Job: take a small motor's torque to a drone's rotor shaft at 6.67 to 1, and pass the rotor's thrust into the bearing above. Measure z from the lower face of that bearing, on the shaft's axis.

- Pinion: 9 teeth, module 0.4, 20°, profile shift +0.3, from z −7.2 to −3.2, at 13.84 mm centres.
- Shaft: steel, its lower end at z −5.9. The last 5.5 mm are knurled, 1.94 over the crests.
- Bearing: 2 mm bore, 5 outside. Leave 0.2 mm of float under it.
- Surroundings: a skirt of R13.2 inside, down to z −7.5, which the gear mustn't pass. The motor's sleeve ends at z −2.9.

It carries 5 mN·m in steady running, 12 at peak, and 0.5 N upward. The gear slides up into mesh with the pinion already in place. It is open to dust from below. 400,000 a year.

Sixty teeth give the ratio. With module 0.4 the pitch radius is 12 mm and the tip 12.28, which leaves 0.9 mm to the skirt. A profile shift of −0.3 matches the pinion's, and the teeth are thinned by 0.06 mm for backlash.

At peak the tooth force is 12 / 12 = 1 N, so a face of 2 mm in acetal is ample, and the plastic runs dry. I mould it, gated in the middle of the hub's closed end so that the rim fills evenly and stays round.

The web is 0.9 mm thick with five 4.6 mm holes, to save mass. A long hub, 4.4 mm across, rises to 0.2 mm below the bearing. It carries the thrust and gives the knurl its full length of grip. Its 1.78 mm bore is blind, so the gear is simply pressed home on the shaft's end; the floor under it is 1.1 mm. The teeth are chamfered on their upper edge, which enters the pinion first.

CAD program (CadQuery, mm):

```python
"""Main gear. 60 teeth, chamfered where they slide into mesh; its long hub carries the thrust to the bearing above, and its blind bore stops on the shaft's end. z = 0 lies 10 mm above the bearing's lower face, which is at TOWER_FOOT"""

import math
import cadquery as cq

WALL = 0.9
DRAFT = 1
MODULE = 0.4
GEAR_Z = 60
SHIFT = 0.3
BACKLASH = 0.06
PRESSURE = 20
GEAR_AT, GEAR_W, GEAR_RIM_R, GEAR_HUB_D, GEAR_FLOOR = -16.2, 2, 10.2, 4.4, 1.1
GEAR_HOLES, GEAR_HOLE_D, GEAR_HOLE_R = 5, 4.6, 6.3
TOOTH_LEAD = 0.5
TOWER_FOOT = -10
FLOAT = 0.2  # play between the hub and the bearing, with the gear pressed home on the shaft's end
SHAFT_L = 29
SHAFT_FOOT = -15.9
KNURL_BORE = 1.78
LEAD_IN = 0.3


def tan(degrees):
    return math.tan(math.radians(degrees))


def polar(radius, degrees):
    return radius * math.cos(math.radians(degrees)), radius * math.sin(math.radians(degrees))


def turned(points):
    """The solid that a profile of (radius, z) points sweeps about z."""
    return cq.Workplane("XZ").polyline(points).close().revolve(360, (0, 0, 0), (0, 1, 0))


def post(d, start, end, draft=DRAFT):
    """A round post or core pin about z, of diameter d at its end and wider by its draft at its start."""
    wide = d / 2 + abs(end - start) * tan(draft)
    return turned([(0, start), (wide, start), (d / 2, end), (0, end)])


def spur(teeth, shift, thinning):
    """The outline of an involute spur gear, with a tooth on +x."""
    pitch = MODULE * teeth / 2
    base, tip, root = pitch * math.cos(math.radians(PRESSURE)), pitch + MODULE * (1 + shift), pitch - MODULE * (1.25 - shift)
    involute = lambda r: math.sqrt((r / base) ** 2 - 1) - math.acos(base / r)
    thick = MODULE * (math.pi / 2 + 2 * shift * tan(PRESSURE)) - thinning
    half = lambda r: math.degrees(thick / 2 / pitch + involute(pitch) - involute(max(r, base)))
    at = lambda r, side, k: polar(r, 360 * k / teeth + side * half(r))
    low = max(base, root)
    middle = (low + tip) / 2
    outline = cq.Workplane("XY", origin=(0, 0, GEAR_AT)).moveTo(*at(root, -1, 0))
    for k in range(teeth):
        if root < base:
            outline = outline.lineTo(*at(base, -1, k))
        outline = (
            outline.threePointArc(at(middle, -1, k), at(tip, -1, k))
            .lineTo(*at(tip, 1, k))
            .threePointArc(at(middle, 1, k), at(low, 1, k))
        )
        if root < base:
            outline = outline.lineTo(*at(root, 1, k))
        if k < teeth - 1:
            outline = outline.lineTo(*at(root, -1, k + 1))
    return outline.close()


top, tip = GEAR_AT + GEAR_W, MODULE * (GEAR_Z / 2 + 1 - SHIFT)
p = spur(GEAR_Z, -SHIFT, BACKLASH).extrude(GEAR_W)
p = p.cut(turned([(tip - TOOTH_LEAD, top), (tip + TOOTH_LEAD, top - TOOTH_LEAD), (tip + TOOTH_LEAD, top)]))
for z in (GEAR_AT, GEAR_AT + (GEAR_W + WALL) / 2):
    p = p.cut(cq.Workplane("XY", origin=(0, 0, z)).circle(GEAR_RIM_R).extrude((GEAR_W - WALL) / 2))
p = p.union(post(GEAR_HUB_D, GEAR_AT + GEAR_W / 2, TOWER_FOOT - FLOAT))
p = p.union(post(GEAR_HUB_D, GEAR_AT + GEAR_W / 2, SHAFT_FOOT - GEAR_FLOOR))
p = (
    p.edges("%CIRCLE")
    .filter(lambda e: e.IsClosed() and GEAR_HUB_D / 2 + 0.005 < e.radius() < GEAR_HUB_D)
    .fillet(WALL / 2.5)
)
p = p.cut(
    cq.Workplane("XY", origin=(0, 0, GEAR_AT))
    .polarArray(GEAR_HOLE_R, 0, 360, GEAR_HOLES)
    .circle(GEAR_HOLE_D / 2)
    .extrude(GEAR_W)
)
p = p.cut(cq.Workplane("XY", origin=(0, 0, SHAFT_FOOT)).circle(KNURL_BORE / 2).extrude(SHAFT_L))
p = p.faces(">Z").edges(cq.selectors.RadiusNthSelector(0)).chamfer(LEAD_IN)

result = p
```
